The front end of an analyzer's moving arm carries a wound spring and a belt pulley, which staff must not touch. Design the cover for it. The datum is on the front face of the arm's 3 mm end plate, midway between its rods; x is to the right and z up. The plate spans x = -18 to 62 and z = -41 to 35. At its left edge, a tab from z = -12 to 12 is bent forward to hold the pulley; above and below the tab the plate starts at x = -8. The spring unit is centred at (38, 0), 36 mm across, with fixing ears of 11 mm at (22, 16) and (54, -16), and its shaft end stands 25 mm forward. The pulley and its bolt fill x = -20 to 13 and reach 27 mm forward. Behind the plate runs the needle's casing, which at the front end of its travel comes to 7 mm from the datum at z = 43, and to 5 mm at z = 7. Fixing holes of 3.4 mm at (24, 30) and (22, -36) are reached from behind the plate. The arm moves at up to 400 mm/s near people's hands when the lid is up. We need 1,000 a year.

This is the part of the arm that would meet a hand first, so it should be smooth, rounded and free of screw heads. Such a shape is moulded; I use ABS with a 2.5 mm wall.

The shell is about 107 mm wide, 97 mm high and 60 mm deep. Its open edge passes round the end plate and ends 2 mm behind it, which hides the plate's cut edges. Forward of the plate it reaches 55 mm, well past the pulley and the spring's shaft. The sides close in toward the front in one continuous curve, which also lets the shell leave the mould.

Two bosses inside stand on the plate's front face, in line with its holes. Each takes an M3 insert 6 mm long, and the screws come from behind, so the front stays unbroken. Brass threads also survive repeated removal when a technician rewinds the spring.

The needle's casing sets where the open edge ends. At the front end of its travel it comes to 7 mm behind the datum at the height of the edge's top. The edge ends at 5 mm, so 2 mm stay free; an edge 2 mm longer would just meet the casing. At z = 7 the casing comes to 5 mm, but there it faces the plate, whose back lies at 3 mm.

The cover keeps fingers out only with a wider end plate, which I ask of the plate's designer. Round the present plate a finger can reach the spring and the pulley from behind, because the gap between plate and shell is 14 mm at the right and up to 17 mm at the lower left. The plate must grow from 80 x 76 mm to about 96 x 86 mm, so that its outline follows the inside of the shell with a gap of 3 mm, and 4 mm at most. Only beside the pulley's tab, which is itself a guard, can the present 4 to 7 mm stay. Above and below the tab, a slot 3 mm wide must run in to x = -8, so that the tab can still be bent. The shell has room for this plate as it is.

The model, in build123d:

```python
"""Spring cover. x and z are the brief's. The front points to -y; the brief's datum lies at y = -7, and the open rear edge at y = -2.
NOSE_Y and END_PLATE_Y count from the arm's own origin."""

import math
from functools import cache
from build123d import *

Y = Vector(0, 1, 0)
CUT = Mode.SUBTRACT
HEAD_WALL = 2.5
NOSE_Y = -281
NOSE_EDGE = -2  # the open rear edge; the needle's casing comes to y = 0 behind its top
NOSE_OUTLINE = [(25, -48), (58, -42), (77, -28), (81, -4), (74, 20), (42, 38), (8, 50), (-14, 46), (-24, 22), (-27, -12), (-28, -34), (-29, -50), (-10, -49)]  # control points x, z
NOSE, NOSE_TIP = [(1, 0), (0.98, -32), (0.9, -56), (0.45, -62), (0, -62)], (24, -6)  # control rings: size, y
NOSE_SCREWS = [(24, 30), (22, -36)]
END_PLATE_Y, END_PLATE_T = -285, 3


def block(x0, x1, y0, y1, z0, z1, mode=Mode.ADD):
    add(Solid.make_box(x1 - x0, y1 - y0, z1 - z0, Plane((x0, y0, z0))), mode=mode)


def cylinder(d, at, way, length):
    return Solid.make_cylinder(d / 2, length, Plane(Vector(at), z_dir=way))


def cone(d0, d1, at, way, length):
    return Solid.make_cone(d0 / 2, d1 / 2, length, Plane(Vector(at), z_dir=way))


def blend(rows, t):
    """The point at t of the Bezier curve on these control rows."""
    n = len(rows) - 1
    weights = [math.comb(n, k) * t**k * (1 - t) ** (n - k) for k in range(n + 1)]
    return [sum(w * v for w, v in zip(weights, column)) for column in zip(*rows)]


def loop(points):
    return Wire([Edge.make_spline(points, periodic=True, parameters=list(range(len(points) + 1)))])


def sunk(surface, u, t, depth):
    """The point that lies this deep under a surface that, seen from the front, runs anticlockwise with u, and forward with t."""
    at = surface(u, t)
    return at - (surface(u + 1e-4, t) - at).cross(surface(u, t + 1e-4) - at).normalized() * depth


NOSE_FACE = END_PLATE_Y - END_PLATE_T


def nose_surface(u, t):
    size, y = blend(NOSE, t)
    k, f = divmod(u % 1 * len(NOSE_OUTLINE), 1)
    weights = [(1 - f) ** 3, 3 * f**3 - 6 * f * f + 4, -3 * f**3 + 3 * f * f + 3 * f + 1, f**3]
    x, z = (sum(NOSE_OUTLINE[(int(k) + i - 1) % len(NOSE_OUTLINE)][c] * w / 6 for i, w in enumerate(weights)) for c in (0, 1))
    return Vector(NOSE_TIP[0] + (x - NOSE_TIP[0]) * size, y, NOSE_TIP[1] + (z - NOSE_TIP[1]) * size)


@cache
def nose_body(depth):
    """The cover as a solid, this far under its outer face. Its first and last rings are laid flat, so that the loft can close on them."""
    count = 3 * len(NOSE_OUTLINE)
    rings = [[sunk(nose_surface, k / count, t, depth) for k in range(count)] for t in (-0.03 - depth / 50, *(k / 10 for k in range(1, 10)), 0.98)]
    for end in (0, -1):
        y = rings[end][0].Y
        rings[end] = [Vector(p.X, y, p.Z) for p in rings[end]]
    return Solid.make_loft([loop(ring) for ring in rings])


def nose_room():
    with BuildPart() as room:
        add(nose_body(HEAD_WALL))
        for x, z in NOSE_SCREWS:
            add(cone(7, 8, (x, NOSE_FACE - NOSE_Y, z), -Y, 60) - cone(4, 3.3, (x, NOSE_FACE - NOSE_Y - 6, z), -Y, 38) - cylinder(4, (x, NOSE_FACE - NOSE_Y, z), -Y, 6), mode=CUT)
    return room.part


with BuildPart() as cover:
    add(nose_body(0))
    block(-100, 150, NOSE_EDGE, 60, -100, 100, CUT)
    add(nose_room(), mode=CUT)

result = cover.part
```
